Inside a robot vacuum, air leaves the dust bin through a wide, flat opening and must reach the round inlet of a fan. A flat plate already forms the passage's floor; this part forms the rest. Places are from the body's centre, x right and y forward, heights from the floor.

- Plate's upper face: 55.4. From y = -31.45 forward a rim, 1 mm high, stands on it and locates this part, with 0.15 mm of play round the outside of its walls.
- Mouth: at y = -41.45, centred on x = 0. A rubber sleeve of 70 × 8 mm is glued inside it.
- Fan inlet: a 26 mm hole in the plate at (-52, 32).
- Ribs of the robot's deck come down to 65.0 above the fan.
- Suction reaches 4,000 Pa. The joint to the plate must be tight for good.
- A film antenna, 40 × 10, sticks on top at (-14, -22) and needs a flat face that radio waves pass.
- Yearly number: 50,000.

Four thousand pascals on about 41 cm² pull the roof down with 16 N. Across the 70 mm mouth, a 1.6 mm roof sees about 6 MPa if it rests only on its side walls, well within ABS. ABS also welds to a plate of its own kind and does not screen the antenna, as metal would.

The part is a shallow upturned trough with 1.8 mm side walls. In plan it narrows from the mouth, 73.6 mm wide outside, to a round end of 17.2 mm radius about the fan's inlet, so the air meets no step on its way. The roof is level at 65 mm, which suits the antenna and lets the deck's ribs bear on it.

The mouth is simply the trough's open end. The core reaches out through it, so the mould needs no slide.

CAD program (build123d, mm):

```python
"""Duct hood."""

from math import cos, radians, sin
from build123d import *

DRAFT = 0.6
THIN = 1.8
LIGHT = 1.6
THROAT_X = 35.0
BLOWER = (-52.0, 32.0)
Z_DUCT = 53.8
Z_DUCT_TOP = 65.0
Y_BULKHEAD = -41.2


def polar(r, angle, centre=(0, 0)):
    return centre[0] + r * cos(radians(angle)), centre[1] + r * sin(radians(angle))


def rect(x0, x1, y0, y1, r=0.0):
    with BuildSketch() as sketch:
        with Locations(((x0 + x1) / 2, (y0 + y1) / 2)):
            RectangleRounded(abs(x1 - x0), abs(y1 - y0), r) if r else Rectangle(abs(x1 - x0), abs(y1 - y0))
    return sketch.sketch


def discs(r, *centres):
    with BuildSketch() as sketch:
        with Locations(*centres or [(0, 0)]):
            Circle(r)
    return sketch.sketch


def outline(points, r=0.0):
    points = list(points)
    if sum(a[0] * b[1] - a[1] * b[0] for a, b in zip(points, points[1:] + points[:1])) < 0:
        points.reverse()
    with BuildSketch() as sketch:
        Polygon(*points, align=None)
        if r:
            fillet(sketch.vertices(), r)
    return sketch.sketch


def grown(shape, amount):
    with BuildSketch() as sketch:
        add(shape)
        offset(amount=amount, kind=Kind.INTERSECTION)
    return sketch.sketch


def prism(sketch, z0, z1, draft=DRAFT, plane=Plane.XY):
    """Solids that have the outline of a sketch, or of several, at z0 and narrow by the draft on their way to z1."""
    solids, way = [], Vector(0, 0, 1 if z1 > z0 else -1)
    for face in [face for one in (sketch if isinstance(sketch, list) else [sketch]) for face in one.faces()]:
        solid = Solid.extrude(Pos(Z=z0) * face, (0, 0, z1 - z0))
        if draft:
            sides = [f for f in solid.faces() if abs(f.normal_at().Z) < 0.5]
            solid = solid.draft(sides, Plane((0, 0, z0), z_dir=way), draft)
        solids.append(plane * solid)
    return Part() + solids


def pad(sketch, z0, z1, draft=DRAFT, plane=Plane.XY):
    add(prism(sketch, z0, z1, draft, plane))


def pocket(sketch, z0, z1, draft=DRAFT, plane=Plane.XY):
    add(prism(sketch, z0, z1, draft, plane), mode=Mode.SUBTRACT)


Y_DUCT = Y_BULKHEAD - 0.25


def duct_plan(inset=0.0):
    half, y = THROAT_X + THIN, Y_DUCT
    taper = outline([(-half, y - 10), (half, y - 10), (half, y + 5), (-18, 4), polar(17, 20, BLOWER), polar(17, 190, BLOWER), (-half, y + 5)])
    return grown(taper + discs(17.2, BLOWER), -inset) if inset else taper + discs(17.2, BLOWER)


floor, y = Z_DUCT + LIGHT, Y_DUCT
with BuildPart() as part:
    pad(duct_plan() & rect(-100, 100, y, 100), floor, Z_DUCT_TOP)
    pocket(duct_plan(THIN), floor, Z_DUCT_TOP - LIGHT)

result = part.part
```
